Please design the shaft that turns a clamp's arm. Origin: shaft axis on the clamp's mid-plane; x forward, y up, z sideways, symmetrical.

A link 8 mm thick, with an eye of 9 mm radius, drives it through a 9.97 mm pin at x = 22.95, y = 1.50 with the arm shut. The pin must sit tight in the shaft. From there the shaft turns 105 degrees upward. The housing leaves 8.1 mm each side of the mid-plane, with a 0.5 mm thrust washer, 20 x 28, on each wall. It leaves a radius of 14.6 mm round the axis and 10 mm round the pin.

Bushes of 20 mm bore span z = 8.1 to 18.1, and wipers reach z = 20.8. Beyond them, arm legs fit 16 mm squares with flats along x and y when shut; 74 mm over the ends. The arm loads the shaft with 380 Nm at worst, shared by both legs, and the link with 16.6 kN. Setters read the opening on a scale round the shaft's end. 1,500 a year.

Crank and shaft are one piece, so no key or press fit has to carry 380 Nm. The crank is a fork 15 mm thick with an 8.3 mm slot, which holds the link's pin on both sides. Each cheek is 3.35 mm thick and takes 8.3 kN, or 249 MPa under the pin. The pin hole is 9.945 mm for a press fit. The slot's floor is 11 mm from the axis, 3 mm short of the link's eye.

Each square carries 190 Nm; at 15.97 mm that is 224 MPa in torsion. The journals are ground to 19.97 mm for the bushes.

A block that holds this shape would go about two thirds to chips, so it is investment cast, then turned and milled. 16MnCr5 is case hardened: a hard skin for journals, squares and washers over a tough core. Grinding finishes journals, squares and pin hole. For turning and grinding, the shaft runs between centres. A plain 3.3 mm hole would bear on them only with its sharp rim, and the shaft could not run true. So the centre hole in each end has a 60 degree countersink, 6 mm wide at the face and 2.3 mm deep. The machine's centre reaches 5.2 mm deep, clear of the hole's bottom at 5.6 mm. A line cut in each end face points to the opening scale.

The part in build123d (millimetres):

```python
"""Output shaft."""

from collections import namedtuple
from math import acos, asin, atan2, cos, degrees, hypot, radians, sin, sqrt, tan
from build123d import *

Bore = namedtuple("Bore", "kind at along d depth")  # kind: drill, deep, flat, ream, ream flat or tap; thru, ream thru or tap thru
G14 = 13.157  # G1/4 pipe thread, ISO 228
PITCH = {4: 0.7, 5: 0.8, 6: 1.0, 8: 1.25, G14: 1.337}
CORE = {4: 3.3, 5: 4.2, 6: 5.0, 8: 6.8, G14: 11.8}
POINT, DEEP_POINT, REAM_STOCK, REAM_SHORT, TAP_SHORT = 140, 118, 0.2, 0.6, 1.6  # points of stub and long drills; reaming stock; drill past reamer (mm) and tap (pitches)
OUT = (0, 0, 1)
IN = (0, 0, -1)
PLAY, TIGHT, LEAD = 0.03, 0.025, 0.3  # running clearance, press interference, lead-in chamfer
ROD_Y = 26.5
CRANK_R, LINK_L, OVER_CENTRE = 23, 25, 0.4


def polar(r, angle, about=(0, 0)):
    return about[0] + r * cos(radians(angle)), about[1] + r * sin(radians(angle))


def heading(a, b):
    return degrees(atan2(b[1] - a[1], b[0] - a[0]))


CRANK_ANGLE = degrees(asin((ROD_Y - sqrt(LINK_L**2 - OVER_CENTRE**2)) / CRANK_R))
CRANK_PIN = polar(CRANK_R, CRANK_ANGLE)
PIN_D = 10
EYE_R = 9
FORK_GAP = 8.3
PIN_SEAT = PIN_D - PLAY - TIGHT
CRANK_Z, CRANK_HUB_R, CRANK_FLOOR = 7.5, 13, 11
JOURNAL_D, SHAFT_Z, SQUARE, SQUARE_Z, CENTRE_D, CENTRE_DEPTH = 20, 37, 16, 21, 3.3, 5
CENTRE_SEAT_D = 6  # 60 degree seat for the machine's centre, at the end face
JOURNAL_GROUND = JOURNAL_D - PLAY  # f7, as ISO 3547 bushes ask
MARK_DEPTH, SHAFT_EDGE = 0.25, 0.5


def outline(corners, plane=Plane.XY):
    """A polygon; a corner (x, y, r) is rounded."""
    with BuildSketch(plane) as sketch:
        turn = sum(a[0] * b[1] - a[1] * b[0] for a, b in zip(corners, [*corners[1:], corners[0]]))
        Polygon(*[c[:2] for c in (corners if turn > 0 else corners[::-1])], align=None)
        for x, y, r in (c for c in corners if len(c) == 3):
            fillet(sketch.vertices().sort_by_distance((x, y, 0))[0], r)
    return sketch.sketch


def window(x0, x1, y0, y1, r=0, plane=Plane.XY):
    return outline([(x, y, r) if r else (x, y) for x, y in ((x0, y0), (x1, y0), (x1, y1), (x0, y1))], plane)


def lobes(a, ra, b, rb):
    """Two circles and their common tangents."""
    way, spread = heading(a, b), degrees(acos((ra - rb) / hypot(b[0] - a[0], b[1] - a[1])))
    with BuildSketch() as sketch:
        with BuildLine():
            ThreePointArc(polar(rb, way - spread, b), polar(rb, way, b), polar(rb, way + spread, b))
            Line(polar(rb, way + spread, b), polar(ra, way + spread, a))
            ThreePointArc(polar(ra, way + spread, a), polar(ra, way + 180, a), polar(ra, way - spread, a))
            Line(polar(ra, way - spread, a), polar(rb, way - spread, b))
        make_face()
    return sketch.sketch


def half_section(points):
    """(radius, z) corners of a round piece."""
    return outline(points, Plane.XZ)


def pilot_of(hole):
    """Diameter and full-diameter depth of the drill that opens a hole."""
    if hole.kind.startswith("tap"):
        return CORE[hole.d], hole.depth + TAP_SHORT * PITCH[hole.d]
    if hole.kind.startswith("ream"):
        return round(hole.d - REAM_STOCK, 1), hole.depth + REAM_SHORT
    return hole.d, hole.depth


def hole_body(hole):
    r, (core, deep) = hole.d / 2, pilot_of(hole)
    points = [(0, 0), *([(r + LEAD, 0), (r, LEAD)] if hole.kind.startswith("ream") else [(r, 0)]), (r, hole.depth)]
    if hole.kind in ("tap", "ream", "ream flat"):
        points += [(core / 2, hole.depth), (core / 2, deep)]
    point = DEEP_POINT if hole.kind == "deep" else POINT
    points.append((0, deep + core / 2 / tan(radians(point / 2)) if hole.kind in ("drill", "deep", "tap", "ream") else points[-1][1]))
    with BuildPart() as body:
        revolve(half_section(points), Axis.Z)
    return Plane(hole.at, z_dir=hole.along).location * body.part


def cut_holes(holes):
    add([hole_body(hole) for hole in holes], mode=Mode.SUBTRACT)


def lead_in(at, along, d, size=LEAD, angle=45):
    """Chamfers the mouth of a bore."""
    with Locations(Plane(at, z_dir=along)):
        Cone(d / 2 + size * tan(radians(angle)), d / 2, size, align=(Align.CENTER, Align.CENTER, Align.MIN), mode=Mode.SUBTRACT)


def vee(a, b, z, depth):
    """The groove that a 90 degree cutter leaves from a to b in the face at z."""
    length = hypot(b[0] - a[0], b[1] - a[1])
    with BuildPart() as groove:
        extrude(outline([(0, -depth), (2 * depth, depth), (-2 * depth, depth)], Plane.YZ), length)
        for x, side in ((0, 1), (length, -1)):
            revolve(outline([(0, -depth), (2 * depth * side, depth), (0, depth)], Plane.YZ.offset(x)), Axis((x, 0, 0), OUT), 180)
    return Pos(*a, z) * Rot(0, 0, heading(a, b)) * groove.part


def level(z):
    return Plane.XY.offset(z)


def shaft_body(stock=0):
    """Journals and forked crank, with casting stock. The flats of the squares lie along X and Y."""
    with BuildPart() as shaft:
        extrude(lobes((0, 0), CRANK_HUB_R, CRANK_PIN, EYE_R), CRANK_Z + stock, both=True)
        Cylinder(JOURNAL_GROUND / 2 + stock, 2 * (SHAFT_Z + stock))
        slot = Rot(0, 0, 0 if stock else CRANK_ANGLE) * window(CRANK_FLOOR + 2 * stock, 2 * CRANK_R, -CRANK_R, CRANK_R)  # cast along the die's pull
        extrude(slot, FORK_GAP / 2 - stock, both=True, mode=Mode.SUBTRACT)
    return shaft.part


side = (SQUARE - PLAY) / 2
with BuildPart() as edge:
    extrude(half_section([(side - SHAFT_EDGE, SHAFT_Z), (side + SHAFT_EDGE, SHAFT_Z), (side + SHAFT_EDGE, SHAFT_Z - 2 * SHAFT_EDGE)]), side, both=True)
with BuildPart() as shaft:
    add(shaft_body())
    split(bisect_by=Plane.XY)
    chamfer(shaft.edges().sort_by(Axis.Z)[-1], SHAFT_EDGE)
    with BuildSketch(level(SQUARE_Z)):
        Circle(JOURNAL_D)
        Rectangle(SQUARE - PLAY, SQUARE - PLAY, mode=Mode.SUBTRACT)
    extrude(amount=SHAFT_Z, mode=Mode.SUBTRACT)
    with PolarLocations(0, 4):
        add(edge.part, mode=Mode.SUBTRACT)
    cut_holes([Bore("drill", (0, 0, SHAFT_Z), IN, CENTRE_D, CENTRE_DEPTH)])
    lead_in((0, 0, SHAFT_Z), IN, CENTRE_D, (CENTRE_SEAT_D - CENTRE_D) / 2 / tan(radians(30)), 30)
    add(vee((0, 0), (JOURNAL_D / 2, 0), SHAFT_Z, MARK_DEPTH), mode=Mode.SUBTRACT)
    mirror(shaft.part, about=Plane.XY)
    with Locations(CRANK_PIN):
        Hole(PIN_SEAT / 2)
    lead_in((*CRANK_PIN, CRANK_Z), IN, PIN_SEAT)

result = shaft.part
```
